One person should be able to draw the screws of a plasma etcher's 24 kg side panel while it still hangs on the frame, and then lift it off. Two pins on the panel's inner face, 740 mm apart and 220 below its top, do this: each enters a 13 mm hole in a post, whose 3 mm wall begins 13 from the panel, and rests on the hole's lower edge with its axis 2.5 below the hole's centre. Nothing may show on the panel's outside, one pin must bear the whole panel while the other is being hooked in, the post is 34 wide inside, and 48 pins are needed a year.

The hole's lower edge is 6.5 below its centre and the pin's axis 2.5 below, so the neck must have a radius of 4: it is 8 across. The head is 12 across. It goes through the 13 hole with 0.5 to spare all round, and once the pin has dropped, it laps 2 behind the wall. The panel can't come off until it is lifted by 2.

The neck is 17 long: 13 to the post, 3 for its wall and 1 of play. With a 2 mm head the pin reaches only 6 into the post.

If one pin bears all 24 kg, 235 N act 14.5 from the panel. That is 3.4 N m, and in an 8 mm neck 3,400 / 50 = 68 MPa, which S235 bears easily.

It is turned from bar in one piece. Its flat foot is welded on round the edge from inside, so the panel needs no hole.

The part in CadQuery (millimetres):

```python
"""Side pin."""

import cadquery as cq

SHEET = 2
TUBE_WALL = 3
SIDE_DEEP = 15
HANG_NECK = 8
HANG_HEAD = (12, 2)
HANG_PLAY = 1

stand_off = SIDE_DEEP - SHEET

(head, t), neck = HANG_HEAD, stand_off + TUBE_WALL + HANG_PLAY

result = (
    cq.Workplane("XY")
    .circle(HANG_NECK / 2)
    .extrude(neck)
    .faces(">Z")
    .workplane()
    .circle(head / 2)
    .extrude(t)
)
```
